Two gripper jaws, each 22 mm long, slide 3 mm in opposite ways along x inside this part, which hangs under a swivelling disc. From z = 0 at the face where the jaws emerge, the disc lies at z = 13.6, with M2 screws at (±10.8, ±3) and 2 mm dowels at (0, ±6.5) standing 2.4 out; the jaws fill y = ±4.75 from z = 0.6 to 8.8 and run on crossed 1.5 mm rollers in 0.5 mm cage strips, centred at y = ±5.1, z = 2.8 and 6.8. A 4 mm shaft comes down the axis, and two 2 mm needles, put in last from above at x = ±7.2, stand between the jaws. Each jaw may carry 70 N downward at y = 0, without noticeable play, in a dry hall; plan for 400 a year.

Rolling contact without play needs hard, true tracks, so I mill the guide from 16MnCr5, case-harden it and grind the tracks. Narrow slots at their roots give the wheel room to run out, and inside corners of 0.5 mm lower the risk of cracks in hardening.

The body is 26 × 18 mm and covers the jaws over their whole stroke. A channel 10.9 wide and 9 high leaves 0.7 beside each jaw for the cage strip and a 4.6 mm roof for screws, dowels, shaft and needles.

A jaw's 70 N acts 7 mm beside the middle of the side wall at the tracks and bends it with up to 490 N mm. Four pockets in each flank thin the wall to 1.44 mm at the tracks. Even if all 26 mm were that thin, the stress would average 490 / 9.0 = 54 MPa. The tracks are chamfered at one end, where the cages go in. The dowel holes are 2.02, to slide on. Each flank also has two shallow round bores.

CAD program (build123d, mm):

```python
"""Guide."""

import math
from build123d import *

LEAD = 0.3  # lead-in chamfers
PITCH = {1.6: 0.35, 2: 0.4, 2.5: 0.45, 3: 0.5, 4: 0.7}  # ISO metric coarse
DRILL_POINT = 140
DOWEL_L = 6
DOWEL_SLIDE = 2.02
TOP = 125.5  # height of the whole gripper; only differences between levels count here
EDGE = 0.4
DISC_Z = TOP - 75.2
GUIDE_L, GUIDE_W, GUIDE_Z, CHANNEL_W, CHANNEL_Z = 26, 18, TOP - 88.8, 10.9, TOP - 79.8
FLANK_STEP, FLANK_Z, FLANK_CHAMFER, GUIDE_CORNER = 0.2, TOP - 81.3, 1, 0.5
POCKET_W, POCKET_PITCH, POCKET_Z, POCKET_DEEP, POCKET_R = 4.2, 6, TOP - 81.8, 1.3, 1
CROSS_X, CROSS_Z, CROSS_D, CROSS_DEEP = 10, TOP - 78.5, 4.4, 2.8
QUENCH_R = 0.5  # inside corners of the hardened guide and jaws
GUIDE_SCREWS = [(x, y) for x in (10.8, -10.8) for y in (3, -3)]
GUIDE_DOWEL_Y = 6.5
GUIDE_THREAD = 3.2
GUIDE_BORE = 4.5
ROLLER_D = 1.5
ROLLER_Y = 5.1
ROLLER_ROWS = 4
ROOT_W = 0.4
ROOT_DEEP = 0.1
NEEDLE_X = 7.2
NEEDLE_HOLE = 2.05
JAW_Z = TOP - 84
TRACK_DEEP = ROLLER_D / math.sqrt(2)
DOWN = (Align.CENTER, Align.CENTER, Align.MAX)


def tan(angle):
    return math.tan(math.radians(angle))


def half_section(*points):
    """The half section of a round piece, as (radius, z) corners."""
    with BuildSketch(Plane.XZ) as section:
        Polygon(*points, align=None)
    return section.sketch


def drilled(d, depth):
    """A blind hole down from the origin, with the drill's point."""
    with BuildPart() as hole:
        revolve(half_section((0, 0), (d / 2, 0), (d / 2, -depth), (0, -depth - d / 2 / tan(DRILL_POINT / 2))), Axis.Z)
    return hole.part


def tapped(d, depth):
    """A blind thread down from the origin, in a hole drilled 1.6 pitches deeper."""
    with BuildPart() as hole:
        add(drilled(d - PITCH[d], depth + 1.6 * PITCH[d]))
        Cylinder(d / 2, depth, align=DOWN)
    return hole.part


def reamed(d, depth):
    """A blind reamed hole down from the origin."""
    with BuildPart() as hole:
        add(drilled(d - 0.1, depth + 0.55))
        Cylinder(d / 2, depth, align=DOWN)
    return hole.part


def lead_in(d, lead=LEAD):
    """The chamfer at the mouth of a bore that goes down from the origin."""
    with BuildPart() as cone:
        Cone(d / 2, d / 2 + lead, lead, align=DOWN)
    return cone.part


def facing(origin, way):
    """A place whose z axis points that way."""
    return Plane(origin, z_dir=way).location


def raceways(sides, z):
    """The V-tracks of two rows of crossed rollers about the level z, on the plane x = 0."""
    with BuildSketch(Plane.YZ) as tracks:
        with Locations(*[(side * ROLLER_Y, z + row * ROLLER_ROWS / 2) for side in sides for row in (1, -1)]):
            Rectangle(ROLLER_D, ROLLER_D, rotation=45)
    return tracks.sketch


def track_mouths(sides, x, z):
    """The places where the tracks end, on the plane at x."""
    return [facing((x, side * ROLLER_Y, z + row * ROLLER_ROWS / 2), (x, 0, 0)) for side in sides for row in (1, -1)]


GUIDE_H = DISC_Z - GUIDE_Z


def cross_bore():
    """A flat-bottomed bore down from the origin, with a round corner."""
    with BuildPart() as bore:
        Cylinder(CROSS_D / 2, CROSS_DEEP, align=DOWN)
        fillet(bore.edges().sort_by(Axis.Z)[0], QUENCH_R)
    return bore.part


flank = GUIDE_W / 2 - FLANK_STEP
with BuildPart() as guide:
    with BuildSketch(Plane.YZ) as section:
        Polygon((0, GUIDE_H), (0, CHANNEL_Z - GUIDE_Z), (CHANNEL_W / 2, CHANNEL_Z - GUIDE_Z), (CHANNEL_W / 2, EDGE), (CHANNEL_W / 2 + EDGE, 0), (flank - FLANK_CHAMFER, 0),
                (flank, FLANK_CHAMFER), (flank, FLANK_Z - GUIDE_Z), (GUIDE_W / 2, FLANK_Z - GUIDE_Z), (GUIDE_W / 2, GUIDE_H), align=None)
        fillet(section.vertices().sort_by_distance((CHANNEL_W / 2, CHANNEL_Z - GUIDE_Z))[0], QUENCH_R)
        mirror(about=Plane.YZ)
    extrude(amount=GUIDE_L / 2, both=True)
    with BuildSketch() as plan:
        Rectangle(GUIDE_L, GUIDE_W)
        chamfer(plan.vertices(), GUIDE_CORNER)
    extrude(amount=GUIDE_H, mode=Mode.INTERSECT)
    extrude(raceways((1, -1), JAW_Z - GUIDE_Z), GUIDE_L / 2, both=True, mode=Mode.SUBTRACT)
    with Locations(*track_mouths((1, -1), GUIDE_L / 2, JAW_Z - GUIDE_Z)):  # the cages go in at this end
        add(lead_in(ROLLER_D), mode=Mode.SUBTRACT)
    with Locations(*[(0, 0, JAW_Z - GUIDE_Z + row * ROLLER_ROWS / 2) for row in (1, -1)]):
        Box(GUIDE_L, 2 * (ROLLER_Y + TRACK_DEEP + ROOT_DEEP), ROOT_W, mode=Mode.SUBTRACT)
    for side in (1, -1):
        with BuildSketch(Plane.XZ.offset(side * GUIDE_W / 2)):  # four pockets in each flank, open below
            with GridLocations(POCKET_PITCH, 0, 4, 1):
                RectangleRounded(POCKET_W, 2 * (POCKET_Z - GUIDE_Z), POCKET_R)
        extrude(amount=POCKET_DEEP, both=True, mode=Mode.SUBTRACT)
        with Locations(*[facing((x, side * GUIDE_W / 2, CROSS_Z - GUIDE_Z), (0, side, 0)) for x in (CROSS_X, -CROSS_X)]):
            add(cross_bore(), mode=Mode.SUBTRACT)
    for places, d in (([(0, 0)], GUIDE_BORE), ([(NEEDLE_X, 0), (-NEEDLE_X, 0)], NEEDLE_HOLE)):  # for the shaft and the needles
        with Locations(*[(x, y, GUIDE_H) for x, y in places]):
            Cylinder(d / 2, DISC_Z - CHANNEL_Z, align=DOWN, mode=Mode.SUBTRACT)
    with Locations(*[(x, y, GUIDE_H) for x, y in GUIDE_SCREWS]):
        add(tapped(2, GUIDE_THREAD), mode=Mode.SUBTRACT)
    with Locations((0, GUIDE_DOWEL_Y, GUIDE_H), (0, -GUIDE_DOWEL_Y, GUIDE_H)):
        add(reamed(DOWEL_SLIDE, DOWEL_L / 2), mode=Mode.SUBTRACT)

result = guide.part
```
